Operators change tape rolls by hand, without tools. This chuck grips the roll's cardboard core, 38 mm in the bore, and turns with it on a rotating arm.

Heights count from the arm's front. A 6 x 8 x 10 bush sits in the chuck from 4 to 14 mm and runs on a fixed 6 mm axle. A PTFE washer, 12 x 1.6 mm, lies on its front end. The brake's steel washer, 18 mm across, ends at 2 mm and must turn with the chuck. It has two tabs, 3 mm wide, that reach 5.5 mm high with their outer faces 11 mm off the axis. A 14 mm spring of 1.5 mm wire stands on it and pushes the chuck at 11.5 mm with 33 N. A screw in the axle sets it, up to 46 N with the chuck 1 mm nearer the arm.

Rolls are 5 to 25 mm wide and up to 150 g, with their back at 7.5 mm. Spin pulls them sideways with 30 N. The brake's 0.12 N m must reach even a narrow roll. Keep tape out of the brake. 200 a year.

The chuck combines springy barbs, ribs and a ring-shaped spring pocket. Printing it in nylon powder needs no mould, which suits 200 a year, and PA12 stands repeated flexing.

A disc 50 mm across and 3.5 mm thick backs the roll. Three fingers, 13.5 mm wide, enter the core. Their barbs stand 26 mm in front of the disc and 0.6 mm outside the core's radius, so a 25 mm roll snaps in. Two ribs brace each finger from the disc and stop 2 mm short of the barb. The barb's crest is only 3.5 mm past them, too close to spring alone, so the whole ribbed finger bends as the core passes.

A ridge on each finger bites 0.45 mm into the cardboard next to the disc, where even a 5 mm roll sits. Each carries only 0.12/(3 × 0.019) = 2.1 N.

The spring's pocket is 7.5 mm deep and surrounds the bush's seat, which is reamed after printing. Two slots take the brake washer's tabs. A shroud 2 mm high and 22 mm across halves the 4 mm gap to the arm and so keeps tape out of the brake.

CAD program (CadQuery, mm):

```python
"""Tape chuck. Z counts from the back of its disc, 4 mm in front of the arm's front."""

import math
import cadquery as cq

DRILL_POINT = 0.3  # length of a 118 degree point over its diameter
CHUCKS, TAPE_W = [(38, 36.5), (32, 41)], 25  # core and height of each chuck
DISC_D, DISC_T, DISC_EDGE, HUB_D, HUB_H, HUB_EDGE = 50, 3.5, 0.8, 17, 12.5, 1
SHROUD_D = 22
SHROUD_H = 2
FINGER_W, FINGER_T, FINGER_TIP_T, FINGER_TIP_R = 13.5, 2.4, 1.8, 3
FINGER_PLAY, FINGER_GRIP = 0.2, 0.35  # in the core, at the finger's root and under its barb
BARB_Z, BARB_H, BARB_RAMP, RIB_T, RIB_END = DISC_T + TAPE_W + 1, 0.6, 1.5, 1.8, 2
RIDGE_W, RIDGE_BITE, RIDGE_L = 2, 0.45, 16  # a tapered ridge on each finger bites into the cardboard core next to the disc, and drives even a narrow roll
CHUCK_AXLE_D = 6
CHUCK_SEAT = 10
BUSH_LIP = 1
DRAG_POCKET = 7.5
PRINT_PLAY = 0.6
CHUCK_BUSH = CHUCK_AXLE_D, 8, 10  # wrapped bush to ISO 3547: bore, outside, length
DRAG_WASHER_D = 18
PRESSURE_WASHER_T = 0.5
HUB_WASHER_D = 12
TAB_R = 11
TAB_W = 3
TAB_POCKET = (2, 2.7)
DRAG_SPRING_D = 14
DRAG_WIRE = 1.5


def make_sleeve(bore, outside, height):
    return cq.Workplane("XY").circle(outside / 2).circle(bore / 2).extrude(height)


def make_finger(r, height):
    finger = (
        cq.Workplane("XZ")
        .polyline([(r - FINGER_T, DISC_T), (r - FINGER_PLAY, DISC_T), (r + FINGER_GRIP, BARB_Z), (r + BARB_H, BARB_Z + BARB_RAMP),
                   (r - FINGER_T + FINGER_TIP_T, height), (r - FINGER_T, height)])
        .close()
        .revolve(360, (0, 0, 0), (0, 1, 0))
    )
    outline = cq.Workplane("YZ").rect(FINGER_W, 2 * height + 1).extrude(-DISC_D).edges("|X").fillet(FINGER_TIP_R)
    finger = finger.intersect(outline)

    x, half = RIDGE_W / 2 - r - RIDGE_BITE, RIDGE_W / 2
    diamond = cq.Wire.makePolygon(
        [cq.Vector(x + half, 0, DISC_T), cq.Vector(x, half, DISC_T), cq.Vector(x - half, 0, DISC_T), cq.Vector(x, -half, DISC_T)],
        close=True,
    )
    ridge = cq.Solid.extrudeLinear(diamond, [], cq.Vector(RIDGE_BITE, 0, RIDGE_L).normalized() * RIDGE_L)
    finger = finger.union(cq.Workplane(obj=ridge))

    edge = math.sqrt((r - FINGER_T / 2) ** 2 - (FINGER_W / 2) ** 2)
    for side in (-1, 1):
        rib = (
            cq.Workplane("XZ")
            .workplane(offset=side * (FINGER_W - RIB_T) / 2)
            .polyline([(-edge, DISC_T), (-HUB_D / 2, DISC_T), (RIB_END - edge, BARB_Z - RIB_END), (-edge, BARB_Z - RIB_END)])
            .close()
            .extrude(RIB_T / 2, both=True)
        )
        finger = finger.union(rib)
    return finger


def chuck(core, height):
    """Three ribbed fingers hold the roll's core between their barbs and the disc, and their ridges key it."""
    r, boss = core / 2, DRAG_SPRING_D - 2 * DRAG_WIRE - PRINT_PLAY
    finger = make_finger(r, height)

    body = cq.Workplane("XY").circle(DISC_D / 2).extrude(DISC_T).edges("%CIRCLE").fillet(DISC_EDGE)
    hub = cq.Workplane("XY").circle(HUB_D / 2).extrude(HUB_H).faces(">Z").edges().fillet(HUB_EDGE)
    body = body.union(hub)
    for angle in (180, 300, 60):
        body = body.union(finger.rotate((0, 0, 0), (0, 0, 1), angle))

    # the shroud keeps tape out of the drag brake
    shroud = make_sleeve(DRAG_WASHER_D + PRINT_PLAY, SHROUD_D, -SHROUD_H).cut(
        cq.Workplane("XY").box(SHROUD_D, TAB_W + PRINT_PLAY, 2 * SHROUD_H)
    )
    body = body.union(shroud)

    # for the pressure washer's tabs
    pockets = (
        cq.Workplane("XY")
        .rarray(2 * TAB_R - PRESSURE_WASHER_T, 1, 2, 1)
        .rect(TAB_POCKET[0], TAB_W + PRINT_PLAY)
        .extrude(TAB_POCKET[1])
    )
    body = body.cut(pockets)
    body = body.union(make_sleeve(CHUCK_AXLE_D + PRINT_PLAY, boss, -BUSH_LIP))

    # the bush is shut in between this lip and the hub washer
    bush_d, bush_l = CHUCK_BUSH[1:]
    washer_r = (HUB_WASHER_D + PRINT_PLAY) / 2
    bore = (
        cq.Workplane("XZ")
        .polyline([(0, HUB_H), (washer_r, HUB_H), (washer_r, CHUCK_SEAT), (bush_d / 2, CHUCK_SEAT),
                   (bush_d / 2, CHUCK_SEAT - bush_l), (0, CHUCK_SEAT - bush_l - DRILL_POINT * bush_d)])
        .close()
        .revolve(360, (0, 0, 0), (0, 1, 0))
    )
    return body.cut(bore).cut(make_sleeve(boss, DRAG_SPRING_D + PRINT_PLAY, DRAG_POCKET))


result = chuck(*CHUCKS[0])
```
